Two of these carry a 105 kg welding gun under a robot's wrist, one on each side of the gun's frame.

Datum: the centre of the frame's hole circle, with y up along the part.

- Frame plate, against one face: six M8 threads on a 97 mm circle, the first straight up; two 6 mm dowels on the same circle, at 0 and 180 degrees.
- Robot plate: a channel 141 mm long whose flange lies on the other face. It has three 9 mm screw holes at 53 mm pitch with two 6 mm dowels midway between them. The row's middle is at x = -0.6, y = 417.6, and the row rises 20 degrees toward +x.
- The channel's web lies 24 mm beyond that row, parallel to it.
- Load per part: 515 N at rest, in any direction as the robot turns the gun, plus the robot's accelerations.
- Spatter and water around it.
- Needed: 400 a year.

All the interfaces lie in two parallel faces, so a flat plate does the job. It is laser-cut from 12 mm 7075-T6, then drilled, tapped and anodised.

The worst direction is sideways, with the gun lying over. With both ends held, the moment is 515 × 418 / 2 = 108 N m. Through the upper screw row about 114 mm of metal remains, so the stress is 108,000 / (114 × 12² / 6) = 39 MPa. That leaves a wide margin for the robot's accelerations.

The plate is 150 mm wide, which surrounds the 97 mm circle with metal. Its top edge slopes 20 degrees and meets the channel's web, so the channel seats on an edge as well as on screws.

The lower holes are 9 mm clearance, because the frame has the threads. The upper ones are tapped M8 through the full 12 mm. Dowel holes are reamed together with the neighbours. The lower corners are cut off at 45 mm, where nothing is fastened.

CAD program (build123d, mm):

```python
"""Cheek."""

import math
from dataclasses import dataclass
from build123d import *

DOWEL_GRIP = 0.03  # the piece that keeps a dowel is reamed so much under size
COARSE = {3: 0.5, 4: 0.7, 5: 0.8, 6: 1, 8: 1.25, 10: 1.5, 12: 1.75}
PLATE = 12
CHANNEL_PITCH = 53
CHANNEL_EDGE = 11
CHEEK_CIRCLE = 97
CHEEK_WIDE, CHEEK_HIGH, CHEEK_FOOT, CHEEK_CORNER = 150, 416, 65, 45
ROBOT_SLOPE, ROBOT_DEEP, ROBOT_WEB = 20, 55, 20  # the slope is against the cheeks
ROBOT_LONG = CHEEK_WIDE * math.cos(math.radians(ROBOT_SLOPE))
PZ = (0, 0, 1)
HANGING = (Align.CENTER, Align.CENTER, Align.MAX)


@dataclass
class Holes:
    """Holes of one size in one face, which looks toward way. kind: drilled, reamed, bored, milled or tapped."""
    name: str
    way: tuple
    spots: list
    d: float
    depth: float
    kind: str = "drilled"
    through: bool = True
    pitch: float = 0
    mouth: float = 0  # diameter of a countersink or lead-in
    counterbore: tuple = ()  # diameter, depth
    mates: tuple = ()  # the pieces through which it is drilled and reamed at assembly


def tapped(name, way, spots, thread, depth, through=True):
    d, pitch = thread if isinstance(thread, tuple) else (thread, COARSE[thread])
    return Holes(name, way, spots, d, depth, "tapped", through, pitch)


def dowelled(name, way, spots, d, depth, *mates, mouth=0):
    return Holes(name, way, spots, d, depth, "reamed", mouth=mouth, mates=mates)


def cut_holes(table):
    for holes in table.values():
        with Locations(*[Plane(spot, z_dir=holes.way) for spot in holes.spots]):
            Cylinder(holes.d / 2, holes.depth, align=HANGING, mode=Mode.SUBTRACT)
            if holes.counterbore:
                Cylinder(holes.counterbore[0] / 2, holes.counterbore[1], align=HANGING, mode=Mode.SUBTRACT)
            if holes.mouth:
                Cone(holes.d / 2, holes.mouth / 2, (holes.mouth - holes.d) / 2, align=HANGING, mode=Mode.SUBTRACT)


def ring(d, count, start=0, centre=(0, 0)):
    turns = [math.radians(start + 360 * k / count) for k in range(count)]
    return [(centre[0] + d / 2 * math.cos(t), centre[1] + d / 2 * math.sin(t)) for t in turns]


def level(spots, z):
    return [(x, y, z) for x, y in spots]


def outline(corners):
    """A polygon; a third number rounds that corner."""
    with BuildSketch() as sketch:
        Polygon(*[corner[:2] for corner in corners], align=None)
        for x, y, *radius in corners:
            if radius:
                fillet(sketch.vertices().sort_by_distance((x, y, 0))[0], radius[0])
    return sketch.sketch


CHANNEL_BOLTS, CHANNEL_DOWELS = (-CHANNEL_PITCH, 0, CHANNEL_PITCH), (-CHANNEL_PITCH / 2, CHANNEL_PITCH / 2)


def on_cheek_top(along, below):
    """A point of the cheek, from the middle of its sloping top edge."""
    point = Vector(along + ROBOT_LONG / 2, -below).rotate(Axis.Z, ROBOT_SLOPE)
    return point.X - CHEEK_WIDE / 2, point.Y + CHEEK_HIGH


CHEEK = [(CHEEK_CORNER - CHEEK_WIDE / 2, -CHEEK_FOOT), (CHEEK_WIDE / 2 - CHEEK_CORNER, -CHEEK_FOOT),
         (CHEEK_WIDE / 2, CHEEK_CORNER - CHEEK_FOOT), (CHEEK_WIDE / 2, CHEEK_HIGH), on_cheek_top(ROBOT_LONG / 2, 0),
         (-CHEEK_WIDE / 2, CHEEK_HIGH), (-CHEEK_WIDE / 2, CHEEK_CORNER - CHEEK_FOOT)]
CHEEK_TOP_ROW = ROBOT_DEEP - CHANNEL_EDGE - ROBOT_WEB
CHEEK_HOLES = {
    "frame": Holes("frame screws", PZ, level(ring(CHEEK_CIRCLE, 6, 90), PLATE), 9, PLATE),
    "top": tapped("robot plate screws", PZ, level([on_cheek_top(s, CHEEK_TOP_ROW) for s in CHANNEL_BOLTS], PLATE), 8, PLATE),
    "dowels": dowelled("frame dowels", PZ, level(ring(CHEEK_CIRCLE, 2), PLATE), 6, PLATE, "Near side plate", "Far side plate"),
    "top dowels": dowelled("robot plate dowels", PZ, level([on_cheek_top(s, CHEEK_TOP_ROW) for s in CHANNEL_DOWELS], PLATE), 6 - DOWEL_GRIP, PLATE, "Robot plate"),
}
sketch = outline(CHEEK)
thick = PLATE
holes = CHEEK_HOLES

with BuildPart() as part:
    extrude(sketch, amount=thick)
    cut_holes(holes or {})

result = part.part
```
